A temperature probe's two-core lead, 1.6 mm thick, must enter a watertight hull at 1.5 bar. Water must not get past the fitting, nor creep along the cores if the jacket is cut. The fitting must come out for replacement.

The hull has a flat recess, 13 mm in diameter and 2 deep. Below its floor is an 11 mm bore, 2.3 deep, for an O-ring of 8.5 x 1.5, then an M10 x 1 thread just under 6 mm long. Beyond that there is free space for 10 mm.

Outside, the lead arrives from above, along the hull, through a rubber boot with a 3.6 mm stem, 2 mm long. It shouldn't bend tighter than three times its thickness. Inside, two 1 mm wires carry on. Ten a year, in sea water.

To stop creep along the cores, they must be bare somewhere in solid resin. So the fitting is a hollow screw filled with epoxy, turned from PVC and milled at the head.

The potting bore is 5 mm wide and 25 long. That gives room to grip the jacket and then to solder each core to its inner wire, with the joints staggered. It is closed at the outer end by 2 mm of PVC.

The lead enters by a 4.5 mm mouth in the side of the head, 7.5 mm above the seat, and bends at 5 mm radius inside. The head is 8 x 10 mm, for an 8 mm spanner. It is cut after a trial fit, so that the mouth looks up when the thread is tight.

An 8.6 mm neck leaves the O-ring 1.2 mm, a squeeze of 20%. The 12.8 mm flange sits in the 13 mm recess.

The model, in CadQuery:

```python
"""Cable well. z = 0 is its seat in the pipe; its mouth opens toward +y. An 8 mm spanner takes the head, which is cut after a trial fit, so that the mouth looks up when it is tight."""

import cadquery as cq

LEAD_IN = 1
BREAK = 0.4
WELL_W = 8
WELL_H = 10
WELL_L = 12
WELL_R = 1.5
WELL_FLANGE_D = 12.8
WELL_FLANGE_H = 1.2
WELL_NECK = 8.6
WELL_GLAND_L = 2.3
WELL_THREAD = 10
WELL_THREAD_L = 7
WELL_TAIL_D = 8
WELL_SHANK = 15
WELL_BORE = 5
WELL_BORE_L = 25
WELL_MOUTH = 4.5
WELL_OUT = 7.5


def half_section(*corners):
    """The sketch of a turned piece, from corners given as (diameter, z)."""
    return cq.Workplane("XZ").polyline([(d / 2, z) for d, z in corners]).close()


def well_hollow():
    """The potting bore, and the mouth that meets it."""
    bore = cq.Workplane("XY", origin=(0, 0, -WELL_SHANK)).circle(WELL_BORE / 2).extrude(WELL_BORE_L)
    mouth = cq.Workplane("XZ", origin=(0, WELL_H / 2, WELL_OUT)).circle(WELL_MOUTH / 2).extrude(WELL_H / 2)
    return bore.union(mouth)


def cable_well_turned():
    thread_z = -WELL_GLAND_L - WELL_THREAD_L
    return (
        half_section((0, -WELL_SHANK), (WELL_TAIL_D, -WELL_SHANK), (WELL_TAIL_D, thread_z - LEAD_IN), (WELL_THREAD, thread_z), (WELL_THREAD, -WELL_GLAND_L),
                     (WELL_NECK, -WELL_GLAND_L), (WELL_NECK, 0), (WELL_FLANGE_D, 0), (WELL_FLANGE_D, WELL_FLANGE_H), (0, WELL_FLANGE_H))
        .revolve(360, (0, 0, 0), (0, 1, 0))
        .faces("<Z").edges().chamfer(BREAK)
    )


head = (
    cq.Workplane("XY")
    .rect(WELL_W, WELL_H)
    .extrude(WELL_L)
    .edges("|Z").fillet(WELL_R)
)

result = cable_well_turned().union(head).cut(well_hollow())
```
